The blade of a grafting pruner finishes its cut against this piece. The edge must go clean through the stem without being blunted. The piece wears, so the owner should get several faces out of it before buying another.

Datum: the axis of a 6.45 mm steel post, and the face of the frame's hook from which it stands. The post is plain for 16 mm, then M5, with a 15 mm washer and a nut. The blade comes from the side, square to the post, and stops 8.6 mm from the axis. Its edge spans 4.1 to 14.1 mm from the hook. The throat's far lip is 22 mm from the axis, and stems up to 11 mm must pass between. The cover will be shaped to keep the piece from turning.

Load: up to 720 N along the stroke. The hook gives under it, tipping the post's outer end away from the blade. Outdoors, 50,000 a year.

The edge has to end inside the material, so the anvil must be far softer than steel: polypropylene, which the blade scores for itself. A drum about 20 mm across with six equal flutes gives six faces; the owner loosens the nut, lifts the drum clear of the cover and turns it.

Each flute is 9.1 mm from the axis at the hook. The drum widens outwards by 1.5 degrees, against the hook's give, so at the blade's crest the edge overruns by about 0.9 mm. The flute's 7 mm radius cradles an 11 mm stem, and even past the rims the gap is 11.9 mm.

The length is 17.5 mm. That covers the edge and stands 1.5 mm beyond the post's plain part, so the nut clamps the drum.

It is injection moulded in a simple two-plate mould. Six cells cored from the hook end thin the thick lands, while the middle of each flute stays solid down to the bore. The bore starts at 6.6 mm and opens slightly for draft.

The model, in FreeCAD:

```python
"""Anvil."""

import math
import FreeCAD as App
import Part
from FreeCAD import Vector

WALL = 2.4
PLAY = 0.05
FINE_DRAFT = 0.6
ANVIL_HOLE = 6.5
ANVIL_R = 10
ANVIL_L = 17.5
ANVIL_RIM = 0.8
ANVIL_TAPER = 1.5
FLUTES = 6
FLUTE_R = 7
FLUTE_FLOOR = 9.1
FLUTE_ROUND = 2
ANVIL_CELL = [(5.1, -1.4, 0.6), (7.5, -2.3, 1), (7.5, 2.3, 1), (5.1, 1.4, 0.6)]

ORIGIN = Vector(0, 0, 0)
Z_AXIS = Vector(0, 0, 1)


def outline(corners, grow=0, z=0):
    """A flat wire at height z round corners (x, y, radius), counter-clockwise, grown outward all round."""
    points = [Vector(x, y, z) for x, y, radius in corners]
    arcs = []
    for i, (x, y, radius) in enumerate(corners):
        point = points[i]
        before = (point - points[i - 1]).cross(Z_AXIS).normalize()
        after = (points(i + 1) if callable(points) else points[(i + 1) % len(points)]) - point
        after = after.cross(Z_AXIS).normalize()
        centre = point - (before + after) * (radius / (1 + before.dot(after)))
        middle = (before + after).normalize()
        arcs.append([centre + n * (radius + grow) for n in (before, middle, after)])

    edges = []
    for i, arc in enumerate(arcs):
        edges.append(Part.Arc(*arc).toShape())
        edges.append(Part.LineSegment(arc[2], arcs[(i + 1) % len(arcs)][0]).toShape())
    return Part.Wire(edges)


def anvil_section(grow=0, z=0):
    """The fluted drum at height z, grown outward all round; the first flute is on +x."""
    flute = Vector(FLUTE_FLOOR + FLUTE_R, 0, 0)
    to_rim = ANVIL_R - FLUTE_ROUND
    to_flute = FLUTE_R + FLUTE_ROUND
    x = (flute.x**2 + to_rim**2 - to_flute**2) / (2 * flute.x)
    corner = Vector(x, math.sqrt(to_rim**2 - x**2), 0)

    outward = corner * (1 / to_rim)
    inward = (flute - corner) * (1 / to_flute)
    rim_end = corner + outward * (FLUTE_ROUND + grow)
    middle = corner + (outward + inward).normalize() * (FLUTE_ROUND + grow)
    flute_end = corner + inward * (FLUTE_ROUND + grow)

    half = math.pi / FLUTES
    crest = Vector(math.cos(half), math.sin(half), 0) * (ANVIL_R + grow)
    rim_start = Vector(rim_end.x, -rim_end.y, 0)
    points = [
        rim_start,
        Vector(middle.x, -middle.y, 0),
        Vector(flute_end.x, -flute_end.y, 0),
        Vector(FLUTE_FLOOR + grow, 0, 0),
        flute_end,
        middle,
        rim_end,
        crest,
        App.Rotation(Z_AXIS, 360 / FLUTES).multVec(rim_start),
    ]

    edges = []
    for i in range(FLUTES):
        place = App.Placement(Vector(0, 0, z), App.Rotation(Z_AXIS, i * 360 / FLUTES))
        placed = [place.multVec(p) for p in points]
        for j in range(0, 8, 2):
            edges.append(Part.Arc(*placed[j:j + 3]).toShape())
    return Part.Wire(edges)


def make_anvil():
    """A cutting pad with six plain flutes; the blade overruns the one that faces it by more than the drive's play and give, and scores it."""
    grow = ANVIL_L * math.tan(math.radians(ANVIL_TAPER))
    # it widens outward, against the give of the hook
    anvil = Part.makeLoft([anvil_section(), anvil_section(grow, ANVIL_L)], True, True)
    top = max(anvil.Faces, key=lambda face: face.CenterOfMass.z)
    anvil = anvil.makeFillet(ANVIL_RIM, top.Edges)
    anvil = anvil.rotated(ORIGIN, Z_AXIS, 180 / FLUTES)

    depth = ANVIL_L - WALL
    shrink = depth * math.tan(math.radians(FINE_DRAFT))
    cell = Part.makeLoft(
        [outline(ANVIL_CELL), outline(ANVIL_CELL, -shrink, depth)], True, True
    )
    for i in range(FLUTES):
        anvil = anvil.cut(cell.rotated(ORIGIN, Z_AXIS, i * 360 / FLUTES))

    hole = Part.makeCone(ANVIL_HOLE / 2 + PLAY, ANVIL_HOLE / 2 + 0.2, ANVIL_L)
    return anvil.cut(hole)


result = make_anvil()
Part.show(result)
```
